Please draw the lid of the lamp box on the rover's deck. The arm's main plug sits under it, so it comes off for service and must keep rain out.

Datum is the middle of the box's 204 x 124 mm plan, y to the rear. The box's rim runs from y -59 to 62, with 7 mm cut off both front corners. Ahead of it stands the lamps' plate, 3 mm thick and 188 mm wide, with its back on y -59 and its top level with the lid's. Posts for 4.2 mm tapping screws stand at x ±93, y -48 and 54. A foam seal lies on the rim, and collars on the posts set its squeeze.

The arm's harness, 28 mm thick, comes up through the lid at (20, 25), leaning 30 degrees, in a rubber bush made for a 40 mm hole with a 44 mm flange. The pull on it stays under 10 N. The lid also carries a sealed M20 network socket, 28 mm across on top, with a 27 mm nut below. Three lids a year.

The lid only has to press a soft seal and hold a bush and a socket, so it is a flat 5052 sheet of 2 mm, cut by laser, tumbled and painted. It follows the rim's outline, with both front corners cut off, so nothing overhangs. Its front edge and the cut corners lie 0.5 mm further back than the rim's, the edge at y -58.5: on y -59 it would have no gap to the lamps' plate, and paint or a small error in cutting could keep it from dropping in. The seal is 7 mm wide there, so 6.5 mm of it stays covered.

Four 4.5 mm holes match the posts. The sheet bears on their collars, so tightening can't crush the foam further.

The harness's hole is a plain 40 mm circle: the bush takes up the lean, and can slide along the harness when the lid is lifted. I put the socket's 20.5 mm hole at (72, 20). That leaves 16 mm between its flange and the bush's, and keeps its nut well clear of the corner post.

CAD program (build123d, mm):

```python
"""Lamp lid."""

from functools import cache
from math import acos, sin, tan
from build123d import *

CLEAR = {3: 3.4, 4: 4.5, 5: 5.5, 6: 6.6, 8: 9, 10: 11}
UP = (0, 0, 1)
DOWN = (0, 0, -1)
ON = (Align.CENTER, Align.CENTER, Align.MIN)
CUT = Mode.SUBTRACT


def grid(xs, ys):
    return [(x, y) for x in xs for y in ys]


def both(v):
    return -v, v


def at(points, z=0):
    return [(x, y, z) for x, y in points]


def rods(points, d, length, way=UP, mode=Mode.ADD):
    """Cylinders that start at the points and run the given way."""
    with Locations(*[Plane(p, z_dir=way).location for p in points]):
        Cylinder(d / 2, length, align=ON, mode=mode)


def holes(points, d, depth, way=DOWN):
    rods(points, d, depth, way, CUT)


def rounded_path(points, close=False):
    """Lines through (x, y) or (x, y, corner radius)."""
    spots, count = [Vector(p[0], p[1]) for p in points], len(points)
    corners = []
    for k, (p, here) in enumerate(zip(points, spots)):
        if len(p) < 3:
            corners.append((here, None, here))
            continue
        back, on = (spots[k - 1] - here).normalized(), (spots[(k + 1) % count] - here).normalized()
        half = acos(back.dot(on)) / 2
        corners.append((here + back * (p[2] / tan(half)), here + (back + on).normalized() * (p[2] / sin(half) - p[2]), here + on * (p[2] / tan(half))))
    edges = []
    for k, (start, middle, end) in enumerate(corners):
        if middle is not None:
            edges.append(Edge.make_three_point_arc(start, middle, end))
        if (close or k < count - 1) and (corners[(k + 1) % count][0] - end).length > 1e-6:
            edges.append(Edge.make_line(end, corners[(k + 1) % count][0]))
    return Wire(edges)


def prism(face, zs, plane=Plane.XY, mode=Mode.ADD):
    """Extrudes a face, or an outline of (x, y[, radius]), between two heights over the plane."""
    face = Face(rounded_path(face, True)) if isinstance(face, list) else face
    extrude(plane.offset(min(zs)) * face, abs(zs[1] - zs[0]), dir=plane.z_dir, mode=mode)


SOCKET_HOLE = 20.5
LAMP_BOX = (204, 124, 88)
HARNESS_EXIT = (20, 25)
TETHER_AT = (72, 20)
HARNESS_HOLE = 40
LAMP_PLATE_T = 3
LAMP_LID_T = 2
LAMP_LID_SCREWS = grid(both(93), (-48, 54))
LAMP_FRONT = LAMP_PLATE_T - LAMP_BOX[1] / 2
LAMP_LID_GAP = 0.5  # from the lid's front edge to the lamps' plate, for paint and cutting errors


def lamp_box_plan(zs, gap=0):
    """gap: how far the front stands back from the lamps' plate."""
    w, l, _ = LAMP_BOX
    front = LAMP_FRONT + gap
    prism([(-w / 2, l / 2, 3), (-w / 2, front + 7), (7 - w / 2, front), (w / 2 - 7, front), (w / 2, front + 7), (w / 2, l / 2, 3)], zs)


@cache
def make_lamp_lid():
    with BuildPart() as lid:
        lamp_box_plan((-LAMP_LID_T, 0), LAMP_LID_GAP)
        for points, d in (([HARNESS_EXIT], HARNESS_HOLE), ([TETHER_AT], SOCKET_HOLE), (LAMP_LID_SCREWS, CLEAR[4])):
            holes(at(points), d, LAMP_LID_T)
    return lid.part


result = make_lamp_lid()
```
